- What it does: gives the hand a soft, non-slip hold on a tape dispenser used all day.
- It covers a hollow PP stem. Datum: middle of the platform above; x rear, y up, mm.
- Stem, front to rear and full width: at y = -17, x 0.6 to 33.6, 21.7 wide; at y = -61, x 6.8 to 44.1, 22.2 wide; at y = -99.5, x 14.9 to 53, 23 wide.
- The stem ends in a step at y = -16.5. Below, it ends at a foot whose top face is at y = -110 in front and rises 13.5° to the rear.
- Each side of the stem has a raised pad about 15 wide, from y = -24 to -98. The pads' faces are about 26 apart.
- Four fingers close round the front; the palm bears on the rear. Hands may be sweaty or dusty.
- Quantity: 100,000 a year.

A sleeve pulled over the stem could creep and twist under the hand. This cover is TPE, moulded as a second shot on the PP, so it bonds and fills every step. The two pads come through as windows and key it against turning. It ends square against the neck's step and the foot, so there is no thin edge to peel.

The front has four shallow finger hollows, parted by crests 22 mm apart. The wall there is some 2 to 4 mm thick, softest at the crests between the fingers. The sides are about 2 mm thick and run flush with the pads, so the grip is 26 mm wide over most of its length.

Across the rear run 27 grooves, 0.7 mm wide and 0.5 mm deep, on a 2.5 mm pitch. They break up the smooth surface under the palm, and are shallow enough to leave a sound wall beneath them.

The part in CadQuery (millimetres):

```python
"""Soft grip."""

from math import cos, radians, sin, tan
import cadquery as cq

LIFT = 120  # platform above the foot's toe
PLATFORM_W = 50
SECTION = [(0, 0), (0.07, 0.5), (0.2, 0.85), (0.42, 1), (0.68, 0.96), (0.83, 0.75), (0.94, 0.4), (1, 0)]  # share of length, of half width
SKIN_TOP, SKIN_STEP = -0.5, 5.5
SKIN = [(SKIN_TOP - k * SKIN_STEP, *row) for k, row in enumerate([  # front, rear, half width
    (-5, 31, 13.5), (-4.5, 32.5, 13), (-3.5, 34, 13), (-2, 35.5, 13), (0.5, 37.5, 13), (1, 39.5, 13), (0, 41, 13), (-1, 42.5, 13),
    (0.5, 44, 13), (3.5, 45, 13), (4, 46, 13), (3, 47, 13), (5.5, 47.5, 13), (8.5, 48.5, 13), (8.5, 49, 13), (7.5, 50, 13),
    (10, 51, 13), (12.5, 53.5, 13), (12.5, 56.5, 13.5), (11.5, 60, 14), (11.5, 63.5, 14.5), (11.5, 67, 15), (11.5, 70.5, 15.5), (11.5, 74, 16)])]
HOLLOW = [(-8.5, 1.8, 29.8, 8.6), (-122, 21, 54.5, 9.8)]  # y, front, rear, half width
RAKE = 11
FOOT_TOE = (10.5, -120.5)
FOOT_TILT = 13.5
FOOT_H = 9.5
GRIP_TOP = -16.5
WINDOW_FRONT = [(13.5, -24), (15, -33), (15.5, -41), (17, -49), (17.5, -57.5), (20, -65), (21.5, -72), (21.5, -79.5), (25, -87), (26, -93), (25, -98.5)]
WINDOW_REAR = [(39.5, -95), (36.5, -80), (34.5, -65), (32, -49), (29, -36), (25.5, -24)]
GROOVES, GROOVE_AT, GROOVE_PITCH, GROOVE_W, GROOVE_DEPTH = 27, (29.5, -26.5), 2.5, 0.7, 0.5


def grip_body(rows):
    """A smooth solid through level sections; both halves lean in from the parting at z = 0."""
    wires = []
    for y, front, rear, half in rows:
        wires.append(cq.Wire.assembleEdges([
            cq.Edge.makeSpline([cq.Vector(front + u * (rear - front), y, side * w * half) for u, w in SECTION],
                               tangents=[cq.Vector(1.2, 0, side * 7), cq.Vector(1.5, 0, -side * 6)],
                               parameters=list(range(len(SECTION))), scale=False)
            for side in (1, -1)]))
    return cq.Workplane(obj=cq.Solid.makeLoft(wires))


def foot_plane():
    tilt = radians(FOOT_TILT)
    return cq.Plane(origin=(*FOOT_TOE, 0), xDir=(0, 0, 1), normal=(-sin(tilt), cos(tilt), 0))


def stem():
    """The hard grip under the soft one lies midway between skin and hollow, so that both walls follow the finger scallops."""
    rows = []
    for y, *outer in SKIN[2:-2]:
        share = (y - HOLLOW[0][0]) / (HOLLOW[1][0] - HOLLOW[0][0])
        inner = [top + share * (bottom - top) for top, bottom in zip(HOLLOW[0][1:], HOLLOW[1][1:])]
        rows.append((y, *((a + b) / 2 for a, b in zip(outer, inner))))
    return grip_body(rows)


def grip_zone():
    """Where the soft grip lies: from the neck to the foot, less a window on each side."""
    above_foot = cq.Workplane(foot_plane()).workplane(offset=FOOT_H).rect(300, 300).extrude(200)
    return (
        cq.Workplane("XY", origin=(0, 0, -PLATFORM_W / 2))
        .moveTo(30, GRIP_TOP - LIFT / 2)
        .rect(80, LIFT)
        .moveTo(*WINDOW_FRONT[0])
        .spline(WINDOW_FRONT[1:], includeCurrent=True)
        .lineTo(*WINDOW_REAR[0])
        .spline(WINDOW_REAR[1:], includeCurrent=True)
        .close()
        .extrude(PLATFORM_W)
        .intersect(above_foot)
    )


def grooves(skin):
    x, y = GROOVE_AT
    return (
        cq.Workplane("XY")
        .pushPoints([(x + k * GROOVE_PITCH * tan(radians(RAKE)), y - k * GROOVE_PITCH) for k in range(GROOVES)])
        .box(20, GROOVE_W, 30, centered=(False, True, True))
        .cut(skin.translate((-GROOVE_DEPTH, 0, 0)))
    )


skin = grip_body(SKIN)
result = skin.intersect(grip_zone()).cut(stem()).cut(grooves(skin))
```
